Two steel pipes, 50.8 mm outside with 1.6 mm walls, carry a turbocharged engine's charge air to and from its cooler, and this part joins the engine end of each to a cast port. The ports have flat pads with rounded ends, the smaller 108 x 62 mm, bores of up to 46.8 mm and two M8 tapped holes, 40 mm to either side of the centre; a 1 mm gasket goes between. The joint must stay tight at 1.5 bar on a hot, shaking engine, and 800 are needed a year.

With only two bolts, the flange itself must press the gasket between them, so it is thick: 7.94 mm S235 plate, laser-cut, welded to its pipe and zinc plated with it.

- **Load:** on the 51 mm bore, 1.5 bar pushes with 0.15 x 2,043 = 306 N. Taken in the middle between bolts 80 mm apart, it bends the two 6.5 mm walls beside the bore with 306 x 80 / 4 / (13 x 7.94² / 6) = 45 MPa.
- **Bore:** 0.2 mm over the pipe, so the pipe slips in for welding. The thickness lets the pipe stop 2 mm short of the gasket, for a weld inside, and still holds it over 5.9 mm.
- **Outline:** a slot shape of 106 x 64 mm follows the pads. On the smaller one it overhangs by 1 mm a side, and 5.5 mm of sealing width remains.
- **Bolt holes:** 9 mm. A flanged M8 head, 17.9 mm across, leaves 5.6 mm beside the pipe for the outer weld.

The model, in FreeCAD:

```python
"""Charge flange."""

import FreeCAD as App
import Part
from FreeCAD import Vector

CHARGE_D = 50.8
CHARGE_FLANGE_T = 7.94
CHARGE_BOLT_PITCH = 80

CLEARANCE = {2.9: 3.4, 4: 4.5, 4.2: 5, 5: 5.5, 6: 6.6, 8: 9, 10: 11, 12: 13.5}
t = CHARGE_FLANGE_T

length, width = 106, 64
r = width / 2
x = length / 2 - r

outline = Part.Wire([
    Part.LineSegment(Vector(-x, -r, 0), Vector(x, -r, 0)).toShape(),
    Part.Arc(Vector(x, -r, 0), Vector(x + r, 0, 0), Vector(x, r, 0)).toShape(),
    Part.LineSegment(Vector(x, r, 0), Vector(-x, r, 0)).toShape(),
    Part.Arc(Vector(-x, r, 0), Vector(-x - r, 0, 0), Vector(-x, -r, 0)).toShape(),
])
flange = Part.Face(outline).extrude(Vector(0, 0, t))

flange = flange.cut(Part.makeCylinder((CHARGE_D + 0.2) / 2, t))
for bolt_x in (-CHARGE_BOLT_PITCH / 2, CHARGE_BOLT_PITCH / 2):
    flange = flange.cut(Part.makeCylinder(CLEARANCE[8] / 2, t, Vector(bolt_x, 0, 0)))

result = flange
Part.show(result)
```
